This body holds a 20 W halogen capsule in the front end of an underwater vehicle's side tube and throws its light forward. From the tube's end face inward, the 32 mm tube has a 29.5 mm bore for 7 mm, a taper 1.4 mm long, then a 28.5 mm sealing bore to 17.5 mm, then 28 mm; four M3 screws enter on the diagonals at 4.5 mm. The ceramic socket is 11.9 mm across and 9 mm long. The capsule is 9.5 mm across, stands 25 mm out of the socket, and has its filament 8 mm behind its tip. A glass disc, 24 x 5 mm, closes the front, sealed by an O-ring of 1.5 mm cord and held by an M28 x 1 ring with a nose 26.2 mm across. Outside is sea water at 1.5 MPa, and bulbs are changed from the front. Quantity 120 a year.

Heat, pressure and reflector all point to one turned piece of 6061-T6: it carries 20 W to the sea and can be polished inside.

The rear is a plug, 28.45 mm across, with a 2 mm O-ring squeezed 20%. The four M3 holes are blind and lie outboard of the ring, so they open no leak. The 32 mm head stops on the tube and matches its outside.

Inside, the socket rests against a shoulder, which places the filament; an M3 set screw in the tail holds it. From there a 10.5 mm hole passes the bulb and opens to 21 mm over 7.5 mm. A 28 mm arc there closely follows a parabola with the filament at its focus.

The glass rests on a ledge 1 mm ahead of the bulb's tip. Around it a 26.4 mm gland squeezes the O-ring by 20%, and a relief groove ends the M28 thread cleanly. A square edge at that groove would be 0.6 mm smaller than the 27 mm O-ring, and could shave it as it goes in. So the last 1 mm of the gland opens to 27.1 mm as a smooth taper; the O-ring's seat, 2 mm long, stays whole.

CAD program (OpenSCAD, mm):

```openscad
// Lamp body.

$fn = 96;
eps = 0.01;

SCREW = 3;
PITCH = 0.5;  // ISO coarse thread
POINT = 0.3;  // height of a 118 degree drill point, per diameter
EDGE = 0.4;  // chamfer of the proud corners

TUBE_D = 32;
PLUG_SEAT = 28.5;
PLUG_LENGTH = 16;
PLUG_SCREW_X = 4.5;
GROOVE_WIDTH = 2.7;
PLUG_RELIEF = 29.5;
PLUG_RELIEF_LENGTH = 7;
SMALL_LEAD_IN = 1.4;
PLUG_D = PLUG_SEAT - 0.05;
PLUG_STEP_D = PLUG_RELIEF - 0.1;
PLUG_OUT = [
    [-PLUG_LENGTH, PLUG_D - 1],
    [SMALL_LEAD_IN - PLUG_LENGTH, PLUG_D],
    [-PLUG_RELIEF_LENGTH - 0.5, PLUG_D],
    [-PLUG_RELIEF_LENGTH, PLUG_STEP_D],
    [0, PLUG_STEP_D]
];

DIAGONALS = [45, 135, 225, 315];
LAMP_HEAD = 16;
LAMP_TAIL = -31;
LAMP_TAIL_D = 18;
SOCKET_D = 12;
SOCKET_LENGTH = 9;
BULB_D = 9.5;
GLASS_D = 24;
GLASS_X = 4;
GLASS_THICK = 5;
APERTURE = 21;
GLAND_D = 26.4;
LAMP_THREAD = 28;
LAMP_THREAD_X = 12;
GLAND_X = GLASS_X + GLASS_THICK - 2;
GLAND_MOUTH_D = 27.1;  // the gland tapers open to this, so that no edge shaves the window's O-ring, 27 across
LAMP_OUT = concat(
    [
        [LAMP_TAIL, LAMP_TAIL_D - 2 * EDGE],
        [LAMP_TAIL + EDGE, LAMP_TAIL_D],
        [-PLUG_LENGTH, LAMP_TAIL_D]
    ],
    PLUG_OUT,
    [
        [0, TUBE_D - 2 * EDGE],
        [EDGE, TUBE_D],
        [LAMP_HEAD - EDGE, TUBE_D],
        [LAMP_HEAD, TUBE_D - 2 * EDGE]
    ]
);
SOCKET_END = LAMP_TAIL + SOCKET_LENGTH;
BULB_HOLE = BULB_D + 1;
// polished; the arc follows a parabola whose focus is the filament, 8 behind the bulb's tip
MIRROR_START = -5.5;
MIRROR_END = 2;
MIRROR_R = 28;
LAMP_REAR_IN = [
    [LAMP_TAIL, SOCKET_D + 0.6],
    [LAMP_TAIL + 0.3, SOCKET_D],
    [SOCKET_END, SOCKET_D],
    [SOCKET_END, BULB_HOLE]
];
LAMP_FRONT_IN = concat(
    arc([MIRROR_START, BULB_HOLE], [MIRROR_END, APERTURE], MIRROR_R),
    [
        [GLASS_X, APERTURE],
        [GLASS_X, GLASS_D + 0.3],
        [GLAND_X, GLASS_D + 0.3],
        [GLAND_X, GLAND_D],
        [GLASS_X + GLASS_THICK, GLAND_D],
        [LAMP_THREAD_X - 2, GLAND_MOUTH_D],
        [LAMP_THREAD_X, GLAND_MOUTH_D],
        [LAMP_THREAD_X, LAMP_THREAD],
        [LAMP_HEAD, LAMP_THREAD]
    ]
);
LAMP_IN = concat(LAMP_REAR_IN, LAMP_FRONT_IN);
SOCKET_SCREW_X = LAMP_TAIL + SOCKET_LENGTH / 2;

// The (x, diameter) points of an arc from a to b that bulges away from the X axis.
function arc(a, b, r, steps = 16) =
    let (
        dx = b[0] - a[0],
        dy = (b[1] - a[1]) / 2,
        half = asin(norm([dx, dy]) / 2 / r),
        middle = atan2(dy, dx) + 90,
        cx = a[0] - r * cos(middle + half),
        cy = a[1] / 2 - r * sin(middle + half)
    )
    [for (i = [0:steps])
        let (t = middle + half - 2 * half * i / steps)
        [cx + r * cos(t), 2 * (cy + r * sin(t))]];

function reversed(points) = [for (i = [len(points) - 1:-1:0]) points[i]];

// What is revolved, from (x, diameter) points.
module half_section(outside, inside) {
    polygon([for (p = concat(outside, reversed(inside))) [p[1] / 2, p[0]]]);
}

// The section of a groove with this root diameter, open toward the diameter to.
module groove(x, width, d, to) {
    translate([min(d, to) / 2, x])
        square([abs(to - d) / 2, width]);
}

// A tapped hole down from the origin, that a screw enters by reach.
module tapped(reach) {
    d = SCREW - PITCH;
    depth = reach + 3.5 * PITCH;
    tap_depth = reach + 1.6 * PITCH;
    rotate_extrude()
        polygon([
            [0, eps],
            [SCREW / 2, eps],
            [SCREW / 2, -tap_depth],
            [d / 2, -tap_depth],
            [d / 2, -depth],
            [0, -depth - POINT * d]
        ]);
}

// Blind holes for screws of this length.
module plug_holes(x, angles, screw = 5) {
    for (angle = angles)
        rotate([angle - 90, 0, 0])
            translate([x, 0, PLUG_STEP_D / 2])
                tapped(screw - (TUBE_D - PLUG_STEP_D) / 2);
}

difference() {
    rotate([0, 90, 0])
        rotate_extrude()
            difference() {
                half_section(LAMP_OUT, LAMP_IN);
                groove(-12.7, GROOVE_WIDTH, 25.3, to = TUBE_D);
                groove(LAMP_THREAD_X - 2, 2, LAMP_THREAD + 0.3, to = APERTURE);
            }
    plug_holes(-PLUG_SCREW_X, DIAGONALS);
    translate([SOCKET_SCREW_X, 0, LAMP_TAIL_D / 2])
        tapped(4);
}
```
